A humanoid robot hangs from a gantry by two sockets on its shoulders, and this is the right one. The gantry's plug is 34 mm in diameter, enters from above by about 11 mm, and is locked by a 6 mm pin that crosses it from front to back, 7 mm above its lower end. The socket stands on the torso's flat top plate, which has two M5 threads 29 mm to the left and right of the plug's axis and ends 38 mm outboard of that axis. Robot and load (55 kg, and 3 kg in each hand) weigh 598 N, and one socket must be able to hold all of it; 400 are needed a year.

The load is small, but it must not hang on one screw or on a thin lug. I mill a low ring with a foot from 6061 plate and drill the pin's holes in a jig.

The ring is 46 mm outside and 13 mm high. Its 35 mm bore gives the plug 0.5 mm all round, and a 1.5 mm floor stops it. The 6.5 mm pin holes lie 8.5 mm above the plate, so they meet the plug's own hole. With all the weight on one ring, the pin presses on the two 5.5 mm walls with 598 / (2 × 5.5 × 6) = 9 MPa. The weakest place is the bridge over each hole, which is only 13 - 8.5 - 3.25 = 1.25 mm thick and takes 299 N. As a straight beam, clamped at both ends of the 6.5 mm hole, it bends with (299 × 6.5 / 8) / (5.5 × 1.25² / 6) = 170 MPa. 6061-T6 yields at 240 MPa, and the real bridge thickens toward its ends, so it holds.

The foot is 4 mm thick and tapers from the ring to a rounded ear at each screw. Each screw pulls 299 N, 6 mm from the ring's wall. The foot is 27 mm wide there, so it bends with 1,800 / 72 = 25 MPa.

CAD program (FreeCAD, mm):

```python
"""Right hoist ring."""

import math

import FreeCAD as App
import Part
from FreeCAD import Vector

CLEAR = {2.5: 2.9, 3: 3.4, 4: 4.5, 5: 5.5, 6: 6.6}  # ISO 273 medium
HOIST_RING = (46, 35, 13)
HOIST_FOOT = (29, 7, 4)
HOIST_PIN = 6.5
BOTH = (1, -1)

HOIST_SPOTS = [Vector(i * HOIST_FOOT[0], 0, HOIST_FOOT[2]) for i in BOTH]

(outer, inner, high), (reach, radius, thick) = HOIST_RING, HOIST_FOOT

# Foot: a middle circle and two end circles, joined by their outer tangents
middle = outer / 2 + 2
cos_a = (middle - radius) / reach
sin_a = math.sqrt(1 - cos_a**2)
mx, my = middle * cos_a, middle * sin_a
ex, ey = reach + radius * cos_a, radius * sin_a
tip = reach + radius
foot = Part.Wire([
    Part.Arc(Vector(mx, my, 0), Vector(0, middle, 0), Vector(-mx, my, 0)).toShape(),
    Part.LineSegment(Vector(-mx, my, 0), Vector(-ex, ey, 0)).toShape(),
    Part.Arc(Vector(-ex, ey, 0), Vector(-tip, 0, 0), Vector(-ex, -ey, 0)).toShape(),
    Part.LineSegment(Vector(-ex, -ey, 0), Vector(-mx, -my, 0)).toShape(),
    Part.Arc(Vector(-mx, -my, 0), Vector(0, -middle, 0), Vector(mx, -my, 0)).toShape(),
    Part.LineSegment(Vector(mx, -my, 0), Vector(ex, -ey, 0)).toShape(),
    Part.Arc(Vector(ex, -ey, 0), Vector(tip, 0, 0), Vector(ex, ey, 0)).toShape(),
    Part.LineSegment(Vector(ex, ey, 0), Vector(mx, my, 0)).toShape(),
])

ring = Part.Face(foot).extrude(Vector(0, 0, thick))
ring = ring.fuse(Part.makeCylinder(outer / 2, high - thick, Vector(0, 0, thick)))
ring = ring.cut(Part.makeCylinder(inner / 2, high - 1.5, Vector(0, 0, 1.5)))

# Pin holes, from outside the ring inwards
for i in BOTH:
    start = Vector(0, i * (outer / 2 + 0.5), (high + thick) / 2)
    ring = ring.cut(Part.makeCylinder(HOIST_PIN / 2, outer / 4, start, Vector(0, -i, 0)))

# Clearance holes under screw heads
for spot in HOIST_SPOTS:
    ring = ring.cut(Part.makeCylinder(CLEAR[5] / 2, thick + 0.02, spot - Vector(0, 0, thick + 0.01)))

result = ring.removeSplitter()
Part.show(result)
```
